A freight car for S gauge model track runs on four of these. Datum: the axle's middle.

- Two wheels, bore 1.56 mm and width 4.4 mm, are pressed on with their backs at ±9.0 mm. They must not slip.
- Bearing frames have their inner faces at ±14.0 mm. Each has a lead tapering from 2.4 to 1.2 mm over 1.6 mm, then a 1.0 mm hole with its floor at 17.5 mm.
- A loose washer, 1.7 mm bore and 0.3 mm thick, sits between each wheel and frame. It takes the end thrust and leaves ±0.3 mm of end play.
- The treads have a 6.3 mm radius. The car must roll on a 4 % grade even with dry bearings, at a friction of 0.45.
- Load 0.37 N. Indoor use.
- 80,000 a year.

The grade sets the size of the ends. Drag is friction times the ratio of radii: with 0.8 mm ends, 0.45 × 0.4/6.3 = 2.9 %. Ends as thick as the 1.6 mm shaft would give 5.7 % and stop the car.

The axle is cut from C10C steel wire, drawn down at both ends and oiled. Its 1.6 mm middle is 0.04 mm over the wheels' bore, and a knurl under each wheel adds grip.

It is 34 mm long. Its ends lie at 17.0 mm, or 17.3 with end play, so they never touch the floors at 17.5. The full diameter runs to 14.3 mm, which keeps the washers off the taper. A 0.9 mm cone leads down to each end, and a small chamfer at the tip helps it find the hole.

The model, in CadQuery:

```python
"""Axle."""

import cadquery as cq

AXLE_D = 1.6
AXLE_L = 34
AXLE_END_D, AXLE_END_L, AXLE_CONE, AXLE_POINT = 0.8, 1.8, 0.9, 0.1  # thin ends roll freely
AXLE_END = [
    (AXLE_D / 2, AXLE_L / 2 - AXLE_END_L - AXLE_CONE),
    (AXLE_END_D / 2, AXLE_L / 2 - AXLE_END_L),
    (AXLE_END_D / 2, AXLE_L / 2 - AXLE_POINT),
    (AXLE_END_D / 2 - AXLE_POINT, AXLE_L / 2),
    (0, AXLE_L / 2),
]
AXLE_PROFILE = [*[(r, -z) for r, z in AXLE_END[::-1]], *AXLE_END]

result = (
    cq.Workplane("XZ")
    .polyline(AXLE_PROFILE)
    .close()
    .revolve(360, (0, 0, 0), (0, 1, 0))
)
```
